This is the lower half of the contact carrier in a locking C13 connector. It holds the live contacts and the foot of a plate that locks on the inlet's earth pin.

Datum: connector's front face x = 0, on its axis, z toward earth. A cover closes it at z = 0.

- Housing: front wall's inside at x = 1.2; cavity 20.3 x 13.1 mm there, 20.7 x 13.5 at x = 25.6, where a rib stops the carrier.
- Live contacts at y ±7: leaves from x = 5.7 to 13, z 0 to −4, 4.1 mm wide when spread; 3.6 mm wide on to 22.8, down to z = −4 as far as x = 16.8 and to −1.8 behind it, at the crimps. Their tips stand 2.5 mm apart; 2 mm thick pins enter between them.
- Earth contact at y = 0: its floor reaches z = −1.8, x = 15.5 to 24.3.
- Cores, 2.8 mm thick, leave at z = 0.
- Lock plate: foot 4 x 1 mm, rocking about x = 6.4, z = −5.3 from 2 to 18° forward, 1 mm below that axis; 5.6 mm wide from 1.8 mm above it. It pushes forward with 100 N.

Creepage between poles 2.5 mm, V0. 200,000 a year.

PBT-GF30 V0 insulates and keeps the contacts' spacing in moist air. The frame is moulded in a plain two-part tool, so every groove opens at the seam.

The live grooves are 4.3 mm wide and deep, which leaves 2.1 mm of floor. Ahead of them, funnels narrow from 3.2 to 2.4 mm, less than the gap between the leaves' tips, so a pin can't catch a tip.

The lock plate's foot sits in a slot that is 1.2 mm long at its waist and flares about 20° both ways, so the plate rocks without jamming. Solid floor runs from the slot to the front, and takes the 100 N straight to the housing.

Two ribs, 1 mm thick and 2 mm high at y ±3.55, stand up across the seam. They lengthen the path between live and earth crimp pockets to 7.2 mm.

Behind the well the underside is cored out to a 3 mm deck. A 0.2 mm heel at the rear takes up the housing's draft.

The model, in CadQuery:

```python
"""Frame."""

import math
import cadquery as cq

DRAFT = 0.5
PLAY = 0.1
POLE_Y, POLE_Z = 7, 2  # line and neutral 14 apart, earth 4 off
POLES = {"line": (-POLE_Y, -POLE_Z), "neutral": (POLE_Y, -POLE_Z), "earth": (0, POLE_Z)}
CORE_D = 2.8
NOSE_L = 25.6
NOSE_WALL = 1.2
BOX_X = 14
BOX_END = 16.8
EARTH_BACK = 1.5
CONTACT_END = 22.8
FRAME_X, FRAME_END, FRAME_W, FRAME_H, FRAME_R, FRAME_WALL = NOSE_WALL + PLAY, NOSE_L, 20, 6.4, 0.8, 1.2
GROOVE_W, GROOVE_H, RELIEF_H, POCKET_W, POCKET_H = 4.3, 4.3, 0.3, 3.8, 1.9
FUNNEL_MOUTH, FUNNEL_W, FUNNEL_X, GROOVE_X = 3.2, 2.4, 3, 5.5
BARRIER_Y = 3.55
BARRIER_T = 1
BARRIER_H = 2
DECK_T = 3
HEEL_H = 0.2
WELL_END = 7.25
WELL_FLOOR = -4.7
PIVOT_X, PIVOT_Z, SEAT_L = 6.4, -5.3, 1.2
PLATE_W = 5.6
FOOT_W = 4
FORK_X = 3.1
FORK_Z = 4.8
TILT = math.degrees(math.atan((PIVOT_X - FORK_X) / (FORK_Z - PIVOT_Z)))


def mirrored(half):
    return [*half, *[(-y, z) for y, z in reversed(half)]]


def block(x0, x1, w, z0, z1, y=0, draft=DRAFT):
    """A block that has its sizes at z0 and narrows toward z1."""
    return cq.Workplane("XY", origin=((x0 + x1) / 2, y, z0)).rect(x1 - x0, w).extrude(z1 - z0, taper=draft)


def rod(x0, x1, d, y=0, z=0):
    return cq.Workplane("YZ", origin=(x0, y, z)).circle(d / 2).extrude(x1 - x0)


def setback(pole):
    return EARTH_BACK if pole == "earth" else 0


def funnel(y, depth):
    """A funnel that narrows from the seam toward its depth."""

    def outline(inset):
        half = [
            (FUNNEL_MOUTH / 2 - inset, FRAME_X - PLAY),
            (FUNNEL_W / 2 - inset, FUNNEL_X),
            (FUNNEL_W / 2 - inset, GROOVE_X + 1),
        ]
        return [(along, y - aside) for aside, along in mirrored(half)]

    return (
        cq.Workplane("XY")
        .polyline(outline(0)).close()
        .workplane(offset=depth)
        .polyline(outline(abs(depth) * math.tan(math.radians(DRAFT)))).close()
        .loft(ruled=True)
    )


def contact_rooms(side):
    """Funnels, grooves, pockets and core notches in the cover (side 1) or the frame (side -1)."""
    rooms = []
    for pole, (y, z) in POLES.items():
        x, depth = setback(pole), side * (GROOVE_H if z * side > 0 else RELIEF_H)
        rooms.append(block(x + GROOVE_X, x + BOX_X - 1, GROOVE_W, 0, depth, y))
        rooms.append(block(x + GROOVE_X, x + BOX_END + PLAY, POCKET_W, 0, depth, y))
        rooms.append(block(x + BOX_X - PLAY, x + CONTACT_END + PLAY, POCKET_W, 0, side * POCKET_H, y, draft=0))
        rooms.append(rod(x + CONTACT_END, FRAME_END + 1, CORE_D + PLAY, y))
        if pole != "earth":  # the funnel hides the leaves' tips; the lock plate does so for the earth contact
            rooms.append(funnel(y, depth))
    return rooms


def barriers(grip=0, play=0):
    """The frame's ribs stand across the seam, between earth and the live poles, and are a press fit in the cover."""
    return [block(FRAME_X, FRAME_END, BARRIER_T - grip, 0, BARRIER_H + play, y, draft=0) for y in (BARRIER_Y, -BARRIER_Y)]


def rocker_slot(x, z, w, to):
    """Half of a slot that flares from its waist, so that the lock plate rocks in it."""
    mouth = SEAT_L / 2 + abs(to - z) * math.tan(math.radians(TILT + 2))
    points = [(x + along, high) for along, high in mirrored([(SEAT_L / 2, z), (mouth, to)])]
    return cq.Workplane("XZ").polyline(points).close().extrude((w + 3 * PLAY) / 2, both=True)


def well():
    flare = -WELL_FLOOR * math.tan(math.radians(DRAFT))  # the well has its sizes at the floor and widens upward
    return [
        block(-flare, WELL_END + flare, PLATE_W + 3 * PLAY + 2 * flare, 0, WELL_FLOOR),
        rocker_slot(PIVOT_X, PIVOT_Z, FOOT_W, WELL_FLOOR),
    ]


rear = FRAME_END - FRAME_WALL
frame = (
    block(FRAME_X, FRAME_END, FRAME_W, 0, -FRAME_H)
    .faces("<Z").edges("|X").fillet(FRAME_R)
    .union(block(rear + PLAY, FRAME_END - PLAY, FRAME_W / 2, -FRAME_H, -FRAME_H - HEEL_H))  # a heel takes up the nose's draft
    .cut(block(WELL_END + FRAME_WALL, rear, 2 * BARRIER_Y, -FRAME_H, -DECK_T))  # cored out from below
    .cut(block(BOX_END + FRAME_WALL, rear, FRAME_W - 2 * FRAME_WALL, -FRAME_H, -DECK_T))
)
for room in [*contact_rooms(-1), *well(), rocker_slot(PIVOT_X, PIVOT_Z, FOOT_W, -FRAME_H)]:
    frame = frame.cut(room)
for barrier in barriers():
    frame = frame.union(barrier)

result = frame
```
